A hazard camera sits across the front of a rover, held between two side supports. This is the left support.

Datum: the camera's cross axis.
- The deck's front rail is 40 mm high and 20 mm deep. Its top lies 25 mm below the axis, and its front face is directly under it. Slots for M5 nuts run along the front face, 35 and 55 mm below the axis.
- On the inner side a 28 mm round spacer bears against the support. Two 3 × 16 mm spring pins, 10 mm above and below the axis, enter half their length and fix the aim.
- An M5 rod along the axis clamps everything. Its washer, 15 mm across, and its nut stack 8 mm high and must not stick out.
- There are 40 mm of room along the axis.
- Camera and fittings weigh under 0.5 kg. Stones and twigs strike here.
- Three a year.

The support has to find its own place on the rail, so I let it hook over the front top edge. A 20 mm wide seat rests on top of the rail, and a 5 mm leg runs down the front face to the rail's lower edge. Two M5 screws through the leg reach the slots. The rail carries the weight, and the screws only hold the leg against it.

Round the axis the body has a 20 mm radius, and it is 20 mm thick. From outside, a recess 16 mm wide and 10 mm deep swallows the washer and nut, and leaves 10 mm of plastic under them. The 3 mm pin holes are 9 mm deep, so a pin can't bottom before the faces meet.

It is printed in ASA for sunlight, lying on its inner face. Its profile is the same all through, so it needs no support, and the leg doesn't bend across its layers.

CAD program (build123d, mm):

```python
"""Hazard cheek. The left one, about the hazard camera's tilt axis: x to the rear, y up, z outward."""

import math
from build123d import *

CLEAR = {3: 3.4, 4: 4.5, 5: 5.5, 6: 6.6, 8: 9}  # clearance holes, ISO 273 medium
BAR = 20
DECK_X = 385
DECK_Z = 545
SADDLE_LEG = 5
HAZARD_AT = (-DECK_X, 570)
CHEEK_W = 20
HAZARD_PIN_R, HAZARD_PIN_HOLE = 10, 9  # two pins in each joint from cheek to cradle fix the camera's aim: their circle, and the depth of their holes
CHEEK_RECESS = (16, 10)
SPRING_PIN_D = 3  # that of its hole


def polar(radius, angle):
    return radius * math.cos(math.radians(angle)), radius * math.sin(math.radians(angle))


def ring_of(radius, count, start=0):
    return [polar(radius, start + 360 * k / count) for k in range(count)]


def belt(circles):
    """The outline that a belt takes anticlockwise round (x, y, radius); a negative radius is a hollow, 0 a corner."""
    runs = []
    for (x0, y0, r0), (x1, y1, r1) in zip(circles, circles[1:] + circles[:1]):
        side = Vector(polar(1, math.degrees(math.atan2(y1 - y0, x1 - x0) - math.acos((r0 - r1) / math.hypot(x1 - x0, y1 - y0)))))
        runs.append((Vector(x0, y0) + side * r0, Vector(x1, y1) + side * r1))
    with BuildSketch(mode=Mode.PRIVATE) as sketch:
        with BuildLine():
            for (start, end), (following, _) in zip(runs, runs[1:] + runs[:1]):
                Line(start, end)
                if (following - end).length > 1e-6:
                    TangentArc(end, following, tangent=end - start)
        make_face()
    return sketch.sketch


def holes(points, d, z=None, depth=None):
    """Cutters along z: right through, or from z to a depth (negative: downward)."""
    low, length = (-500, 1000) if z is None else (min(z, z + depth), abs(depth))
    return [Solid.make_cylinder(d / 2, length, Plane((x, y, low))) for x, y in points]


def cores(cells):
    return [((k - (cells - 1) / 2) * BAR, 0) for k in range(cells)]


HAZARD_RISE = HAZARD_AT[1] - DECK_Z


def pin_holes(z, way, turn=0):
    """Into the face at that z; turn is how far the piece is tilted."""
    return holes(ring_of(HAZARD_PIN_R, 2, 90 - turn), SPRING_PIN_D, z, way * HAZARD_PIN_HOLE)


foot = -HAZARD_RISE - 2 * BAR
with BuildPart() as cheek:
    with BuildSketch():
        add(belt([(-BAR, -HAZARD_RISE + 6, 0), (-SADDLE_LEG, -HAZARD_RISE, 0), (-SADDLE_LEG, foot, 0), (0, foot, 0), (0, -HAZARD_RISE, 0), (BAR, -HAZARD_RISE, 0), (0, 0, BAR)]))
    extrude(amount=CHEEK_W / 2, both=True)
    with Locations((0, 0, CHEEK_W / 2)):
        CounterBoreHole(CLEAR[5] / 2, CHEEK_RECESS[0] / 2, CHEEK_RECESS[1])
    add(pin_holes(-CHEEK_W / 2, 1), mode=Mode.SUBTRACT)
    with Locations(*[Location((0, -HAZARD_RISE - BAR + y, 0), (0, 90, 0)) for y, _ in cores(2)]):
        Cylinder(CLEAR[5] / 2, 2 * SADDLE_LEG, mode=Mode.SUBTRACT)

result = cheek.part
```
